- Carries both guide rails of a small vertical slide and ties its base to its top plate.
- Datum: drive screw's axis (x = y = 0), base's face z = 0.
- Rails: 15 mm wide, centred on y ±38, seat at x -19.5, M4 screws at z 15.5 and 75.5 reaching 7.7 mm past the seat. They need a straight edge to lie against.
- Moving carriage: comes to x -15, its runner blocks on the rails to x -15.4.
- Top plate: z 90 to 109, back edge at x -19.5, M5 threads at y ±28 and ±52, z 99.5; a 4 mm dowel at y 40, z 99.5 stands out 5 mm.
- A housing stands on the top plate at z 109 and overhangs this part; it may not touch it.
- Base: M6 screws at x -22.35, y 0 and ±54, reaching z 12.5; 4 mm dowels at y ±22, 5 mm out.
- Guard, fitted by the host machine's builder: one M4 screw into each side of this part, at x -24, z 32.
- Load: 31 N m of bending from the rails.
- Room: back to x -41. Clean-room air; 300 a year.

The two rails must lie parallel, so both seats and their shoulders come from one milling set-up, in 6061-T6 plate that is then anodised.

Each groove is 15.5 mm wide and 3.5 mm deep. Its inner flank is the shoulder, and the spare 0.5 mm lies outside. The plate is 12.7 mm thick, so 9.2 mm remains for the rail screws' 7.7 mm. At 31 N m that section sees about 20 MPa. The thickness also leaves 3.35 mm each side of the M6 threads in the foot.

A rebate takes the top plate, and its ledge at 90 mm sets the height. The top plate's dowel enters an upright slot, 4.02 mm wide and 7 mm long, which sets it sideways only and does not fight the ledge. The plate ends at 108.8 mm, 0.2 mm below the housing.

The part in build123d (millimetres):

```python
"""Back plate."""

import math
from collections import namedtuple
from build123d import *

Thread = namedtuple("Thread", "d pitch core clear sink head key")  # sink: counterbore; head, key: ISO 4762
M4 = Thread(4, 0.7, 3.3, 4.5, 8, 7, 3)
M5 = Thread(5, 0.8, 4.2, 5.5, 10, 8.5, 4)
M6 = Thread(6, 1, 5, 6.6, 11, 10, 5)
DRILL_POINT = 140
CHIP_ROOM = 3  # pitches of core hole under a blind thread
MOUTH = 0.4  # chamfer of tapped and reamed holes
DOWEL_DRILL = 3.8
DOWEL_SLIP = 4.02
DOWEL_REAM_DEPTH, DOWEL_DRILL_DEPTH = 8, 9.5
CLEAR_H = 90  # between base and top plate
RAIL_X, RAIL_Y = -19.5, 38  # seat, and centre to each side
RAIL_W = 15
RAIL_L = 90
RAIL_PITCH = 60
RAIL_GAP = 0.5  # over the base
BASE_T = 22
FRAME_W = 122
BACK_X1, BACK_T, BACK_CHAMFER = -16, 12.7, 1
BACK_X0 = BACK_X1 - BACK_T
BACK_MID = BACK_X1 - BACK_T / 2
GROOVE_W, GROOVE_CHAMFER = 15.5, 0.3  # its inner flank is the rail's shoulder
GROOVE_Y0 = RAIL_Y - RAIL_W / 2
FOOT_SCREW_Y, FOOT_DOWEL_Y, FOOT_THREAD = (-54, 0, 54), (-22, 22), 15
HEAD_SCREW_Y = (-52, -28, 28, 52)
HEAD_SINK = 5.5
HEAD_DOWEL_Y, HEAD_SLOT_L, HEAD_SLOT_DEPTH = 40, 7, 5.5
BACK_GUARD_X = -24
BACK_GUARD_Z = 32
GUARD_THREAD = 12
TOP_T = 19
BACK_UNDER = 0.2  # below the top plate's face, so that the housing stands on that alone
BACK_H = CLEAR_H + TOP_T - BACK_UNDER
RAIL_Z = BASE_T + RAIL_GAP + RAIL_L / 2
SIDES = (-1, 1)
FOOT_SCREWS = [(BACK_MID, y) for y in FOOT_SCREW_Y]
FOOT_DOWELS = [(BACK_MID, y) for y in FOOT_DOWEL_Y]
HEAD_DOWEL = [(HEAD_DOWEL_Y, TOP_T / 2)]  # y, z on the top plate
RAIL_SCREWS = [(side * RAIL_Y, RAIL_Z - BASE_T + end * RAIL_PITCH / 2) for side in SIDES for end in SIDES]  # y, z
UP, DOWN = Rot(0, 0, 0), Rot(180, 0, 0)  # the way that a face looks
FRONT, BACK = Rot(0, 90, 0), Rot(0, -90, 0)
SIDE = {1: Rot(-90, 0, 0), -1: Rot(90, 0, 0)}
HANGING = (Align.CENTER, Align.CENTER, Align.MAX)


def level(z, points, looks=UP):
    """Places at (x, y) on a level face."""
    return [Pos(x, y, z) * looks for x, y in points]


def upright(x, points, looks=FRONT, lift=0):
    """Places at (y, z) on a face across x."""
    return [Pos(x, y, z + lift) * looks for y, z in points]


def bore(d, depth, lead_in=0.0):
    """A flat-bottomed hole under each current location."""
    Cylinder(d / 2, depth, align=HANGING, mode=Mode.SUBTRACT)
    if lead_in:
        Cone(d / 2, d / 2 + lead_in, lead_in, align=HANGING, mode=Mode.SUBTRACT)


def drilled(d, depth):
    bore(d, depth)
    with Locations((0, 0, -depth)):
        Cone(0, d / 2, d / 2 / math.tan(math.radians(DRILL_POINT / 2)), align=HANGING, mode=Mode.SUBTRACT)


def tapped(thread, depth):
    drilled(thread.core, depth + CHIP_ROOM * thread.pitch)
    bore(thread.d, depth, MOUTH)


def counterbored(thread, sink, through):
    bore(thread.clear, through)
    bore(thread.sink, sink)


def dowel_hole(d):
    drilled(DOWEL_DRILL, DOWEL_DRILL_DEPTH)
    bore(d, DOWEL_REAM_DEPTH, MOUTH)


def span(u0, u1, v0, v1, radius=0, mode=Mode.ADD):
    """A rectangle between these limits in the current sketch."""
    with Locations(((u0 + u1) / 2, (v0 + v1) / 2)):
        if radius:
            RectangleRounded(abs(u1 - u0), abs(v1 - v0), radius, mode=mode)
        else:
            Rectangle(abs(u1 - u0), abs(v1 - v0), mode=mode)


with BuildPart() as plate:
    with BuildSketch() as section:
        span(BACK_X0, BACK_X1, -FRAME_W / 2, FRAME_W / 2)
        chamfer(section.vertices(), BACK_CHAMFER)
        for side in SIDES:  # seats of the size 15 rails
            span(RAIL_X, BACK_X1, side * GROOVE_Y0, side * (GROOVE_Y0 + GROOVE_W), mode=Mode.SUBTRACT)
        chamfer([v for v in section.vertices().group_by(Axis.X)[-1] if abs(v.Y) < RAIL_Y + GROOVE_W], GROOVE_CHAMFER)
    extrude(amount=BACK_H)
    with BuildSketch(Plane.XY.offset(CLEAR_H)):  # rebate for the top plate
        span(RAIL_X, BACK_X1, -FRAME_W / 2, FRAME_W / 2)
    extrude(amount=TOP_T, mode=Mode.SUBTRACT)
    with BuildSketch(Plane.YZ.offset(RAIL_X)):  # the top plate's dowel sets it sideways; the ledge sets its height
        with Locations([(y, CLEAR_H + z) for y, z in HEAD_DOWEL]):
            SlotOverall(HEAD_SLOT_L, DOWEL_SLIP, rotation=90)
    extrude(amount=-HEAD_SLOT_DEPTH, mode=Mode.SUBTRACT)
    chamfer(plate.edges(Select.LAST).group_by(Axis.X)[-1], MOUTH)
    with Locations(upright(RAIL_X, RAIL_SCREWS)):
        bore(M4.d, BACK_T, MOUTH)
    with Locations(upright(BACK_X0, [(y, CLEAR_H + TOP_T / 2) for y in HEAD_SCREW_Y], BACK)):
        counterbored(M5, HEAD_SINK, BACK_T)
    with Locations(level(0, FOOT_SCREWS, DOWN)):
        tapped(M6, FOOT_THREAD)
    with Locations(level(0, FOOT_DOWELS, DOWN)):
        dowel_hole(DOWEL_SLIP)
    with Locations([Pos(BACK_GUARD_X, side * FRAME_W / 2, BACK_GUARD_Z) * SIDE[side] for side in SIDES]):
        tapped(M4, GUARD_THREAD)

result = plate.part
```
